A servo motor has to stand in line with a ball screw, with a coupling between them. Measure from the face of the screw's bearing block. A 58 mm round boss stands 2.8 mm out of that face, and a bearing retainer 54 mm in diameter and 3 mm thick lies just in front of it; its screw heads reach 10 mm, within a 50 mm circle. The block has M5 threads on a 70 mm circle. The screw's shaft ends at 29 mm; the motor's shaft, 30 mm long, should start 4 mm beyond it. The motor has a 60 mm square flange, a 50 mm pilot and four plain 5.5 mm holes for M5 screws on the same circle. The coupling is 30 mm in diameter, and its motor-side clamp screw sits at 44 mm and must be reached with a key. No finger may get in. Peak torque is about 4 N m. Output: six a year.

Shaft alignment is all that matters; 4 N m is nothing for this section. The length follows from the shafts: 29 + 4 + 30 = 63 mm.

I mill it from a 62 mm square block of 6061, just larger than the motor flange. A 50 mm bore runs right through and takes the motor's pilot. At the other end it opens to 58 mm for 12 mm, which fits the boss and clears the retainer and its screw heads. Both diameters are bored in one set-up, so they share an axis.

Four plain 5.5 mm holes run the full length in the corners. One set of long screws can then clamp motor, bell and block together, with no threads in the bell. An 8 mm side hole at 44 mm passes the key for the coupling and keeps fingers out. The key passes at a slant: the clamp screw lies beside the 14 mm shaft, about 11 mm off the axis, and the middle of the wall is 28 mm from the axis, so the key goes in at 23° (sin 23° = 11 / 28) once the coupling is turned to face it. The coupling turns 31 - 15 = 16 mm behind the outer face. A 10 mm round hole needs 20 mm there (ISO 13857), 4 mm more than there is; an 8 mm hole needs only 5 mm. A 3 mm key, 3.5 mm over its corners, still passes: through the 6 mm wall it takes 6 x tan 23° + 3.5 / cos 23°, about 6.4 mm. Check the 11 mm and the key's size against the coupling's drawing.

The model, in build123d:

```python
"""Motor bell."""

import math
from functools import cache
from build123d import *

CLEARANCE = {3: 3.4, 4: 4.5, 5: 5.5, 6: 6.6, 8: 9, 10: 11}
LEAD_IN = 0.5
SERVO_400 = dict(side=60, length=100, pilot=50, pcd=70, screw=5, shaft=14, out=30, rotor=34, flange=7, bolts=4)
BELL = (62, 63)
BELL_PILOT = (58, 3)
UP = (0, 0, 1)
DOWN = (0, 0, -1)
RIGHT = (1, 0, 0)
BELOW = (Align.CENTER, Align.CENTER, Align.MAX)


def ring(pcd, count, first=45):
    return [(pcd / 2 * math.cos(math.radians(first + 360 * k / count)), pcd / 2 * math.sin(math.radians(first + 360 * k / count))) for k in range(count)]


def level(points, z):
    return [(x, y, z) for x, y in points]


def facing(point, out, along=None):
    """A place at the point, with its z along out."""
    return Plane(point, x_dir=along, z_dir=out).location


def block(x, y, z, mode=Mode.ADD):
    """A box between pairs of coordinates; a single number is a width about zero."""
    spans = [sorted(v) if isinstance(v, tuple) else (-v / 2, v / 2) for v in (x, y, z)]
    with Locations(tuple(a for a, _ in spans)):
        Box(*(b - a for a, b in spans), align=Align.MIN, mode=mode)


def bore(points, out, d, depth, lead=0):
    """Holes into the face that looks along out."""
    with Locations(*(facing(p, out) for p in points)):
        Cylinder(d / 2, depth, align=BELOW, mode=Mode.SUBTRACT)
        if lead:
            Cone(d / 2, d / 2 + lead, lead, align=BELOW, mode=Mode.SUBTRACT)


SERVO_HOLES = ring(SERVO_400["pcd"], 4)


@cache
def make_motor_bell():
    side, length = BELL
    with BuildPart() as p:
        block(side, side, (0, length))
        chamfer(p.edges().filter_by(Axis.Z), 2)
        bore([(0, 0, length)], UP, SERVO_400["pilot"], length, LEAD_IN)
        bore([(0, 0, 0)], DOWN, BELL_PILOT[0], 12, LEAD_IN)
        bore(level(SERVO_HOLES, length), UP, CLEARANCE[5], length)
        bore([(side / 2, 0, 44)], RIGHT, 8, side / 2)  # passes the key for the coupling's screw, at a slant, and no finger
    return p.part


result = make_motor_bell()
```
